Guests reach into the robot's upper cabin, and a moving belt runs behind its left wall. Cover it.

Datum: the door's upper pin with the door shut; y to the rear, z up. The pin, 6 mm thick, passes through the cover and travels 204 mm backward, rising at 11°. The cover continues the plastic cabin wall, in the plane of that wall's foot; with its draft, the wall lies 3 mm further outboard at its rim, which runs 32 mm below the pin's path. The steel frame is 12 mm outboard of the cover's plane and may be drilled.

The pin rides on a plastic shoe between cover and frame. The shoe begins 1.5 mm outboard of the plane, and reaches from 8 mm ahead of the pin to 35 mm behind it, and from 8 mm below the path to 46 mm above. Two 4 mm pegs of the shoe, 5.5 mm ahead of the pin and behind it, pass through the cover too. The door's drive pulls with 30 N at most. On the frame lie the shoe's rail, 10 mm to either side of the path, and a circuit board, 33 to 47 mm above it.

The belt's front wheel begins 2.4 mm outboard of the plane. Its screw head, 7.6 mm across, stands out almost to the plane and is shifted to tension the belt; it sits 22 mm above the path, near the datum. The door's lower roller, 14 mm, rises in front to y 54, z −14. The ceiling is 75 mm above the datum and rises at 7°. The door stile is about 28 mm ahead, and a hood closes the rear, leaning from y 269 at the rim to y 258 at the ceiling.

No load beyond a wiping hand. 3,000 a year.

With 1.5 mm between the plane and the shoe, only thin sheet fits; 1 mm leaves 0.5 mm of room. I use 1 mm aluminium 5052-H32, flat, cut by laser. A moulded cover would need a tool of its own and about twice the thickness.

The slot for the pin is 7.5 mm wide: 0.75 mm of room on each side of the pin. It runs 18 mm past the pin's centre at both ends, so the pegs stop 10.5 mm short of them. A fingertip can still enter: ISO 13857 asks for 20 mm of depth behind such a slot, and the shoe is 0.5 mm behind it. As the door opens, the shoe runs at least 10 mm past the slot's rear end, and can pinch a fingertip there with up to 30 N. I have asked the designer of the door's drive to make it back off by 20 mm whenever it stalls before the door is fully open, which frees the fingertip. The cover must not be used without that. A second slot, 16 × 9 mm, lets the tensioning screw's head through and leaves it room to shift.

The lower edge stays 1 mm above the cabin wall's rim. Toward the front it steps up to 13 mm below the pin's path, to clear the rising roller. The front edge ends 27 mm ahead of the pin, behind the stile.

Four pressed-in standoffs, 12 mm long, take screws from outside the frame, so none show in the cabin. The rear lower one sits 7 mm from the sheet's lower edge and 7.9 mm from its rear edge: an M3 standoff of this kind needs 6 mm, and at 5 mm the edge would bulge. I have asked the frame's designer to put the hole for its screw at the same place, y 259.8, z 26.1. Brushing and anodising leave edges that are safe to wipe.

The part in CadQuery (millimetres):

```python
"""Upper left guard, drawn in the robot's axes: the brief's datum lies at y -132, z 858. x = 0 is the face toward the cabin, and x grows outboard."""

import math
import cadquery as cq


def sin(angle):
    return math.sin(math.radians(angle))


def cos(angle):
    return math.cos(math.radians(angle))


def tan(angle):
    return math.tan(math.radians(angle))


SCREEN_TILT, ROOF_Z = 7, 949
LINER_UNDER = 32
UPPER = dict(hinge=(-132, 858), slope=11, travel=204, ceiling=ROOF_Z, tilt=SCREEN_TILT, guard=-159)
PULLEY_TEETH = 20
BELT_PITCH = 2
BELT_UP = 16
BELT_SPAN = 283
PULLEY_R = PULLEY_TEETH * BELT_PITCH / math.tau
SHAFT_UP = BELT_UP + PULLEY_R
GUARD_T = 1
GUARD_SLOT = 7.5
SLOT_OVERRUN = 18
HOOD_AHEAD = 11.5


def root(function, low, high):
    """Where a rising function passes zero."""
    for _ in range(40):
        middle = (low + high) / 2
        low, high = (low, middle) if function(middle) > 0 else (middle, high)
    return low


def on_rail(door, along, up=0):
    """(y, z) of a place along the top rail, from the shut door's hinge."""
    (y, z), slope = door["hinge"], door["slope"]
    return y + along * cos(slope) - up * sin(slope), z + along * sin(slope) + up * cos(slope)


def shaft_of(door):
    return on_rail(door, BELT_SPAN, SHAFT_UP)


def on_drive(door, along, up):
    """(y, z) of a place from a door's shaft, square to the plate above it."""
    (y, z), tilt = shaft_of(door), door["tilt"]
    return y + along * cos(tilt) - up * sin(tilt), z + along * sin(tilt) + up * cos(tilt)


def along_drive(door, y, z):
    """How far a place lies from a door's shaft, along the plate above it."""
    shaft_y, shaft_z = shaft_of(door)
    return (y - shaft_y) * cos(door["tilt"]) + (z - shaft_z) * sin(door["tilt"])


def headroom(door):
    """From a door's shaft up to the plate above it."""
    y, z = shaft_of(door)
    return (door["ceiling"] - z) * cos(door["tilt"]) + y * sin(door["tilt"])


def guard_posts(door):
    return [on_rail(door, along, up) for along, up in ((22, 56), (200, 52), (110, -22), (260, -24))]  # at least 6 from the sheet's edges, or they bulge


door = UPPER

back, top = -HOOD_AHEAD - 0.3, headroom(door) - 0.5
ceiling = [on_drive(door, back, top), (door["guard"], door["ceiling"] + door["guard"] * tan(door["tilt"]) - 0.5)]
low = 1 - LINER_UNDER
rear = root(lambda along: along_drive(door, *on_rail(door, along, low)) - back, 200, 320)
outline = [
    (door["guard"], on_rail(door, -30, -13)[1]),
    on_rail(door, 62, -13),
    on_rail(door, 62, low),
    on_rail(door, rear, low),
    *ceiling,
]

guard = (
    cq.Workplane("YZ")
    .polyline(outline)
    .close()
    .extrude(GUARD_T)
    .edges("|X")
    .fillet(2)
)
guard = guard.cut(
    cq.Workplane("YZ")
    .pushPoints([on_rail(door, door["travel"] / 2)])
    .slot2D(door["travel"] + 2 * SLOT_OVERRUN, GUARD_SLOT, door["slope"])  # the pin and the shoe's pegs stop short of its ends
    .extrude(GUARD_T)
)
guard = guard.cut(
    cq.Workplane("YZ")
    .pushPoints([on_rail(door, 1.5, SHAFT_UP)])
    .slot2D(16, 9, door["slope"])  # the idler's screw
    .extrude(GUARD_T)
)
guard = guard.cut(
    cq.Workplane("YZ")
    .pushPoints(guard_posts(door))
    .circle(4.2 / 2)
    .extrude(GUARD_T)
)

result = guard
```
